Three parallel rails reach from a scanner's carriage across a pipe weld and carry the ultrasonic probes. Lengths are measured from the weld.

- The rail starts at a plate 206 mm from the weld and ends at a second plate beyond it. Each plate is 6 mm thick at the rail and is held by one M5 x 16 countersunk screw on the rail's axis. The first plate is 2 mm thicker between the rails, and this step lies against the rail's side and keeps it from turning.
- Probe holders clamp anywhere along the rail with M5 nuts in a 6 mm slot. Their 5.9 mm tongues keep them square.
- The outermost holder ends 94 mm beyond the weld and must move out another 50 mm.
- Only 200 mm of pipe is free beyond the weld.
- The three together carry 2.5 kg at the weld and may bend 0.2 mm.
- Wet; 60 a year.

Holders that clamp anywhere ask for a continuous slot, and standard 20 mm profile with slot 6 has one on every side. Sawing it to length and tapping the ends is all the work there is, against milling a slot into 60 bars a year.

The length is 360 mm. From 206 mm on one side it ends 154 mm beyond the weld. The outermost holder needs 94 + 50 = 144 mm, so 10 mm is spare, and the end plate still stays inside 200 mm.

The section's second moment is about 7,000 mm⁴. Three rails working separately bend 24.5 x 206³ / (3 x 70,000 x 21,000) = 0.05 mm under 2.5 kg. The 4.2 mm core takes an M5 thread 14 mm deep at each end, and the screws use 10 mm of it. 6063 doesn't rust, and it is light on an arm that overhangs.

The part in CadQuery (millimetres):

```python
"""Rail, along z from its end beyond the weld; the weld lies at z = 154 and the carriage's plate at z = 360."""

import math
import cadquery as cq

RAIL = 20
RAIL_L = 360
SLOT_W, SLOT_LIP, RAIL_CORE, RAIL_THREAD = 6.1, 1.6, 4.2, 14  # 20 mm profile, slot 6


def sin(angle):
    return math.sin(math.radians(angle))


def cos(angle):
    return math.cos(math.radians(angle))


def rail_outline():
    half, lip = RAIL / 2, RAIL / 2 - SLOT_LIP
    slot = [(SLOT_W / 2, half), (SLOT_W / 2, lip), (5.8, lip), (5.8, 6.9), (2.8, 3.9)]
    corner = [(half - 1.5 + 1.5 * cos(a), half - 1.5 + 1.5 * sin(a)) for a in (0, 30, 60, 90)]
    side = corner + slot + [(-u, v) for u, v in reversed(slot)]
    return [(u * cos(a) - v * sin(a), u * sin(a) + v * cos(a)) for a in (0, 90, 180, 270) for u, v in side]


rail = (
    cq.Workplane("XY")
    .polyline(rail_outline())
    .close()
    .extrude(RAIL_L)
    .faces(">Z")
    .workplane(origin=(0, 0, 0))
    .hole(RAIL_CORE)
)
for end in ("<Z", ">Z"):
    rail = rail.faces(end).workplane(origin=(0, 0, 0)).hole(5, RAIL_THREAD)  # M5

result = rail
```
